A microscope's lamp is dimmed by a potentiometer with a mains switch, and this part holds the potentiometer over the base's bottom plate. Measured from the plate's top and the potentiometer's mounting face, the shaft lies 28 mm up and parallel to the plate; the potentiometer has an M7 bush 7 mm long, a lug of 2.4 x 1.2 mm that stands 2 mm proud 7.8 mm below the shaft, and a body 17 mm across and 17 mm deep behind the face, while the plate offers two M3 nuts 11 mm behind the face, 6 mm to each side of the shaft. Turning the switch takes up to 35 N mm, the vented housing stands in rooms at 10 to 40 °C, and 4,000 are needed a year.

The potentiometer needs an upright face 28 mm above the plate that can't let it turn. One L of 1.5 mm galvanised sheet does this: it is laser-cut, so 4,000 a year need no stamping die, and bent once with an inside radius of 1.5 mm.

The upright is 22 mm wide and 40.5 mm high. Its 7.2 mm hole takes the bush, and the thin sheet leaves 5.5 mm of thread for the nut. A 3 mm hole 7.8 mm lower takes the lug, which carries 35 / 7.8 = 4.5 N, so the nut's friction needn't stop rotation.

The foot runs back under the body, where the plate has its nuts, with two 3.4 mm holes. The body then covers the screws, so the bracket is screwed down before the potentiometer goes in. Between plate and body there are 28 - 8.5 = 19.5 mm, ample for the foot and the screw heads.

CAD program (build123d, mm):

```python
"""Pot bracket. z = 0 is the bottom plate's top; the potentiometer's mounting face is at x = 1.5, with its body toward -x.

PLATE_Z and WHEEL_Z are the heights of the plate's underside and of the shaft above the table; plate and bracket are both SHEET thick.
"""

import math
from build123d import *

PLATE_Z = 5
SHEET = 1.5
WHEEL_Z = 34.5
XY, YZ, XZ = Plane.XY, Plane.YZ, Plane.XZ
CUT = Mode.SUBTRACT


def tan(angle):
    return math.tan(math.radians(angle))


def polar(r, angle):
    return r * math.cos(math.radians(angle)), r * math.sin(math.radians(angle))


def outline(points):
    """A polygon; a third number rounds that corner."""
    turn = sum(a[0] * b[1] - b[0] * a[1] for a, b in zip(points, [*points[1:], points[0]]))
    with BuildSketch() as sketch:
        Polygon(*[p[:2] for p in (points if turn > 0 else points[::-1])], align=None)
        for x, y, r in [p for p in points if len(p) > 2 and p[2]]:
            fillet(sketch.vertices().sort_by_distance((x, y, 0))[0], r)
    return sketch.face()


def slab(shape, start, end, plane=XY, draft=0, mode=Mode.ADD):
    """Extrudes an outline between two heights over a plane; draft narrows it toward the end."""
    face = plane.offset(start) * (outline(shape) if isinstance(shape, list) else shape)
    return extrude(face if end > start else -face, abs(end - start), taper=draft, mode=mode)


def post(d, start, end, at=(0, 0), plane=XY, draft=0, mode=Mode.ADD):
    """A round boss or hole, d across at its start."""
    way_in = plane.z_dir if end > start else -plane.z_dir
    base, length = Plane(origin=plane.from_local_coords((*at, start)), z_dir=way_in), abs(end - start)
    add(Solid.make_cone(d / 2, d / 2 - length * tan(draft), length, base) if draft else Solid.make_cylinder(d / 2, length, base), mode=mode)


def elbow(leg, rise, t, angle=90):
    """Side view of a bend of radius t: a flat leg on y = 0 ends at x = 0, and the other leg is rise long."""
    corner = lambda r, off: (r * tan(angle / 2), off, r)
    end = lambda r: tuple(Vector(0, 2 * t) + Vector(polar(r, angle - 90)) + Vector(polar(rise, angle)))[:2]
    return [(-leg, 0), corner(2 * t, 0), end(2 * t), end(t), corner(t, t), (-leg, t)]


POT_FLAT = 16
POT_LEG = WHEEL_Z + 3
POT_LUG = 7.8

with BuildPart() as p:
    slab(elbow(POT_FLAT, POT_LEG, SHEET), -11, 11, XZ)
    for y in (-6, 6):
        post(3.4, -1, 3, (SHEET - 11, y), mode=CUT)
    for d, drop in ((7.2, 0), (3, POT_LUG)):
        post(d, 0, 4, (0, WHEEL_Z - PLATE_Z - SHEET - drop), YZ, mode=CUT)

result = p.part
```
